Three AA cells lie side by side, fore and aft, in a toy robot's head and need a tray. Datum: the centre cell's axis, midway between the contacts, with x left, y rear, z up.

- Cells up to 14.5 × 50.5 mm, alternating in direction.
- Contacts at both ends: 0.38 mm sheet, 10.5 high, inner faces at y ±27.4. One is 10 wide, one 25.3. Each has a 3.2 mm tag to be folded under the floor.
- The head's shells offer sockets at x ±24.4, y −4 and 14, each 6.2 long, from z 2.3 to 4.1 and 6.3 deep. The right shell has a screw point at x −24, y 0, z −12.
- A circuit board stands below, its top edge at z −8.8, between y −23.0 and −21.4. It needs steadying.
- The lid rests on the tray at z 4, on the front wall and at y 32, where it is screwed down. A washer 4 × 0.5 mm keeps the screw in the lid and reaches down to z 3.3.
- 110 N may press on the lid.
- 300,000 a year.

The tray hangs between the two head shells and also carries the lid, so its lugs have to take the 110 N. Shared evenly by four lugs, that is 27.5 N each. Loaded halfway along its 3.2 mm, a lug 6 × 1.6 mm sees about 17 MPa, which ABS would carry.

That holds only for a press midway between the lugs. Over the lid's screw, at y 32, the rear pair takes 110 × 36 / 18 = 220 N, and each of its lugs sees about 69 MPa, where ABS yields near 40. Over the front wall, at y −29.3, the front pair takes 110 × 43.3 / 18 = 265 N, and each of its lugs sees about 83 MPa. The lid's front feet reach 12 mm to either side, and a press there puts 194 N on one lug, which then sees about 121 MPa.

The sockets leave no room for thicker lugs, so the strength comes from the material. The tray is of PA6-GF50, which breaks near 150 MPa when moist; PA6-GF30, at about 100, would not do. Its glass wears the mould, which is therefore of hardened steel.

The sockets keep their places and openings, but one may have to bear 194 N, about 7 mm in from the shell's wall. A block 8.6 mm wide and 4.2 high round the socket would see about 54 MPa at that wall, too much for ABS. The shells' designer is asked to make the blocks 3 mm deeper underneath, which brings that down to about 18 MPa.

The box is 48.4 mm wide with 1.4 mm walls. That leaves about 0.2 mm beside the outer cells and between tray and sockets. Low ribs on the floor keep the cells apart.

Each contact slides down between ribs behind it and a lip at each edge, which pinch its lowest 2.5 mm. Slots in the floor let the tags through.

A forked ear on the right reaches down to the screw point, which holds the tray until the left shell closes. Two rails under the floor straddle the board's top edge. A boss at the rear takes the lid's screw. The mould opens straight up and down.

CAD program (build123d, mm):

```python
"""Battery tray. Takes three IEC R6 cells. Its origin is 157 mm under the brief's datum.
BOARD_Y, TRAY_LUGS and LID_SCREW_Y are measured from 2 mm behind that origin."""

import math
from build123d import *

RIB_DRAFT = 0.7
PILOT_D = 1.9
FREE_D = 2.6
BOSS_D = 4.8
ROOT_R = 0.4
BOARD_Y = -23.4
BOARD_T = 1.6
CELL_PITCH = 15.3
BAY_Y, BAY_HALF, TRAY_HALF, TRAY_WALL, TRAY_LOW, TRAY_TOP = -2, 27.4, 24.2, 1.4, 148.4, 161
CONTACT_T = 0.38
CONTACT_W = 10
CONTACT_H = 10.5
CONTACT_GRIP = 2.5
CONTACT_RIB = 0.8
TAG_W = 3.2
TRAY_ROUND = TRAY_WALL / 2  # inside corners; the outside has one wall more
TRAY_LUGS, LUG_LONG, LUG_OUT, LUG_T, TRAY_EAR_X, TRAY_SCREW_Z = (-6, 12), 6, 3.2, 1.6, 24, 145  # the lugs fill the shells' sockets, and need PA6-GF50
LID_SCREW_Y = 30
KEEPER_D, KEEPER_T = 4, 0.5


def polar(length, degrees, start=(0, 0)):
    return start[0] + length * math.cos(math.radians(degrees)), start[1] + length * math.sin(math.radians(degrees))


def bearing(a, b):
    return math.degrees(math.atan2(b[1] - a[1], b[0] - a[0]))


X = Vector(1, 0, 0)
Z = Vector(0, 0, 1)
SUBTRACT = Mode.SUBTRACT


def peg(start, way, length, d, draft=RIB_DRAFT):
    """A round pin, boss or hole from start along way, narrowing by draft (widening, if that is negative)."""
    at = Plane(origin=start, z_dir=way)
    return Solid.make_cone(d / 2, d / 2 - length * math.tan(math.radians(draft)), length, at) if draft else Solid.make_cylinder(d / 2, length, at)


def pilot(start, way, length):
    """The cored hole of a thread-forming screw."""
    return peg(start, way, length, PILOT_D)


def inset(points, by):
    """The polygon, so much smaller all round."""
    turn = math.copysign(1, sum(a[0] * b[1] - a[1] * b[0] for a, b in zip(points, [*points[1:], points[0]])))
    out = []
    for before, here, after in zip([points[-1], *points[:-1]], points, [*points[1:], points[0]]):
        a, b = (Vector(*polar(turn, bearing(p, q) + 90)) for p, q in ((before, here), (here, after)))
        out.append(tuple(Vector(*here) + (a + b) * (by / (1 + a.dot(b))))[:2])
    return out


def prism(at, points, depth, draft=0):
    """The polygon on the plane at, raised by depth and narrowing by draft."""
    ends = [[at.from_local_coords((*p, high)) for p in ring] for ring, high in ((points, 0), (inset(points, abs(depth) * math.tan(math.radians(draft))), depth))]
    sides = [[ends[0][k - 1], ends[0][k], ends[1][k], ends[1][k - 1]] for k in range(len(points))]
    return Solid(Shell([Face(Wire.make_polygon(corners)) for corners in ends + sides])).fix()


def rect(a0, a1, b0, b1):
    return [(a0, b0), (a1, b0), (a1, b1), (a0, b1)]


def rounded_prism(at, points, depth, draft, radius):
    """A prism with all its edges rounded but those on the plane at."""
    solid = prism(at, points, depth, draft)
    return solid.fillet(radius, [edge for edge in solid.edges() if abs(at.to_local_coords(edge.center()).Z) > 0.01])


def level(z):
    return Plane.XY.offset(z)


def spun(shape, angles):
    return [shape.rotate(Axis.Z, a) for a in angles]


BAY_END = BAY_HALF + CONTACT_T + CONTACT_RIB
TRAY_FLOOR = TRAY_LOW + TRAY_WALL
TAG_X = 0.75 + TAG_W / 2
TAG_BEND = 0.4  # inside radius

end, deep = BAY_END + TRAY_WALL, TRAY_TOP - TRAY_FLOOR
with BuildPart() as tray:
    add(rounded_prism(level(TRAY_TOP), rect(-TRAY_HALF, TRAY_HALF, -end - 0.1, end + 0.1), TRAY_LOW - TRAY_TOP, RIB_DRAFT, TRAY_ROUND + TRAY_WALL))
    add([prism(level(TRAY_TOP), rect(-TRAY_HALF - LUG_OUT, TRAY_HALF + LUG_OUT, y - BAY_Y - LUG_LONG / 2, y - BAY_Y + LUG_LONG / 2), -LUG_T) for y in TRAY_LUGS])
    add(peg((0, LID_SCREW_Y - BAY_Y, TRAY_TOP), -Z, 8.5, BOSS_D + 1))
    add(prism(level(TRAY_FLOOR + TRAY_ROUND), rect(-TRAY_EAR_X - 0.05, TRAY_WALL + 0.05 - TRAY_EAR_X, -3.5, 3.5), TRAY_SCREW_Z - 2.2 - TRAY_FLOOR - TRAY_ROUND, 0.55))  # forked ear for its screw
    add([peg((-TRAY_HALF - 1, 0, TRAY_SCREW_Z), X, 4, FREE_D, 0), prism(level(TRAY_SCREW_Z), rect(-TRAY_HALF - 1, 3 - TRAY_HALF, -FREE_D / 2, FREE_D / 2), -4)], mode=SUBTRACT)
    for y in (BOARD_Y + 0.15, BOARD_Y - BOARD_T - 1.35):  # rails for the board's top edge
        add(prism(level(TRAY_LOW), rect(-9, 9, y - BAY_Y, y - BAY_Y + 1.2), -1.3, 10))
    add(rounded_prism(level(TRAY_TOP), rect(TRAY_WALL - TRAY_HALF, TRAY_HALF - TRAY_WALL, -BAY_END - 0.1, BAY_END + 0.1), -deep, RIB_DRAFT, TRAY_ROUND), mode=SUBTRACT)
    add([pilot((0, LID_SCREW_Y - BAY_Y, TRAY_TOP), -Z, 7.4), peg((0, LID_SCREW_Y - BAY_Y, TRAY_TOP), -Z, KEEPER_T + 0.2, KEEPER_D + 0.2, 0)], mode=SUBTRACT)
    add([prism(level(TRAY_FLOOR), rect(x - 0.6, x + 0.6, -20, 20), 4.5, RIB_DRAFT) for x in (-CELL_PITCH / 2, CELL_PITCH / 2)])
    fillet([e for e in tray.edges().filter_by(Axis.Y) if abs(e.center().Z - TRAY_FLOOR) < 0.01 and abs(e.center().X) < CELL_PITCH], ROOT_R)
    # Each contact stands between ribs behind it and a lip at each edge.
    ribs = [rect(x - 0.6, x + 0.6, -BAY_END - 0.5, -BAY_HALF - CONTACT_T) for x in (-CELL_PITCH, 0, CELL_PITCH)]
    for left, right in ((-CELL_PITCH, 0), (CELL_PITCH, CELL_PITCH)):
        for edge, hand in ((left - CONTACT_W / 2, -1), (right + CONTACT_W / 2, 1)):
            ribs.append([(edge + hand * u, y) for u, y in ((0.1, -BAY_END - 0.5), (1.3, -BAY_END - 0.5), (1.3, 1 - BAY_HALF), (-0.9, 1 - BAY_HALF), (-0.9, -BAY_HALF - 0.03), (0.1, -BAY_HALF - 0.03))])
    for points in ribs:
        add(spun(prism(level(TRAY_FLOOR), points, CONTACT_GRIP) + prism(level(TRAY_FLOOR + CONTACT_GRIP), points, CONTACT_H - CONTACT_GRIP, RIB_DRAFT), (0, 180)))
    for x in (TAG_X - CELL_PITCH, TAG_X + CELL_PITCH):
        add(spun(prism(level(TRAY_LOW - 1), rect(x - TAG_W / 2 - 0.15, x + TAG_W / 2 + 0.15, -BAY_HALF - 0.8, -BAY_HALF + TAG_BEND), TRAY_WALL + TRAY_ROUND + 1), (0, 180)), mode=SUBTRACT)

result = tray.part
```
